- Job: clamp the rim of a stack of metal foils on a valve body, guide the button that presses their middle, and stop that button after 0.4 mm of lift.
- Heights are from the top of the clamped rim.
- Body: sealing bead 14.5 to 15.1 mm across; the foils reach 16.4 and should be bent down outside it. Pocket 16.5 across up to 1.4, then at least 20.9 across.
- Nut: bears down at 4.7 with 11 kN; it has an M16 x 1 inside thread.
- Button: head 8.5 across with its back at 3.6 when shut; shank 5.95, ending at 10.7.
- The actuator comes down to 11.2.
- Gas at 13 MPa bulges the foils upward and lifts the button with 880 N.
- The room above the foils must vent sideways to the space round the part, for leak tests.
- 2,000 a year.

On a bead of 14 mm², 11 kN makes 790 MPa, so the bonnet must be harder than the body's bead. It is turned from 17-4PH bar bought aged, which needs no heat treatment afterwards.

A 16.4 mm nose centres it in the pocket. Its underside has a flat land over the bead and, outside that, a 20° skirt that crimps the foils. Inside, a dish rising at 18° backs the bulging foils.

The button's room is 8.8 mm across with its roof at 4.0, which gives the 0.4 mm lift. A 6.00 mm guide follows, in a 12 mm sleeve that passes up inside the nut and ends at 8.7, clear of the actuator.

The 20 mm flange starts at 1.9. That is 0.5 mm above the pocket's edge, so no clamp force is lost there. One 1.2 mm cross hole vents the room.

CAD program (OpenSCAD, mm):

```openscad
// Bonnet.

$fn = 96;

BREAK = 0.3;  // broken edges
LIFT = 0.4;  // of button and diaphragms, until the button's head meets the bonnet
BEAD_ID = 14.5;
BEAD_W = 0.3;
POCKET_D = 16.5;
BLEED_D = 1.2;
SHUT_H = 0.3;
CRIMP_ANGLE = 20;  // the bonnet bends the rims down over the bead's outer edge
BUTTON_HEAD = 3.3;
GUIDE_D = 6;
SLIDE_PLAY = 0.05;
BONNET_NOSE_H = 1.9;
BONNET_FLANGE_D = 20;
BONNET_FLANGE_H = 2.8;
BONNET_SLEEVE_D = 12;
BONNET_H = 8.7;
BONNET_ROOM_D = 8.8;
BONNET_DISH = 18;  // the dish follows the dome's foot, and backs it at proof pressure
BEAD_D = BEAD_ID + 2 * BEAD_W;
CRIMP_SLOPE = tan(CRIMP_ANGLE);
BONNET_NOSE_D = POCKET_D - 2 * SLIDE_PLAY;
BONNET_ROOM_H = SHUT_H + BUTTON_HEAD + LIFT;

// Half section of a turned shape, from [diameter, height] corners.
module section(corners) {
    polygon([for (c = corners) [c[0] / 2, c[1]]]);
}

BONNET_OUTLINE = [
    [BONNET_NOSE_D, (BEAD_D - BONNET_NOSE_D) / 2 * CRIMP_SLOPE],
    [BEAD_D, 0],
    [BEAD_ID, 0],
    [BONNET_ROOM_D, (BEAD_ID - BONNET_ROOM_D) / 2 * tan(BONNET_DISH)],
    [BONNET_ROOM_D, BONNET_ROOM_H],
    [GUIDE_D + 2 * BREAK, BONNET_ROOM_H],
    [GUIDE_D, BONNET_ROOM_H + BREAK]
];

shoulder = BONNET_NOSE_H + BONNET_FLANGE_H;

module bonnet() {
    difference() {
        rotate_extrude()
            section(concat(BONNET_OUTLINE, [
                [GUIDE_D, BONNET_H],
                [BONNET_SLEEVE_D - 2 * BREAK, BONNET_H],
                [BONNET_SLEEVE_D, BONNET_H - BREAK],
                [BONNET_SLEEVE_D, shoulder],
                [BONNET_FLANGE_D - 2 * BREAK, shoulder],
                [BONNET_FLANGE_D, shoulder - BREAK],
                [BONNET_FLANGE_D, BONNET_NOSE_H + BREAK],
                [BONNET_FLANGE_D - 2 * BREAK, BONNET_NOSE_H],
                [BONNET_NOSE_D, BONNET_NOSE_H]
            ]));

        // bleed hole, from the room out through the flange
        translate([0, 0, BONNET_NOSE_H + BONNET_FLANGE_H / 2])
            rotate([-90, 0, 0])
                cylinder(d = BLEED_D, h = BONNET_FLANGE_D);
    }
}

bonnet();
```
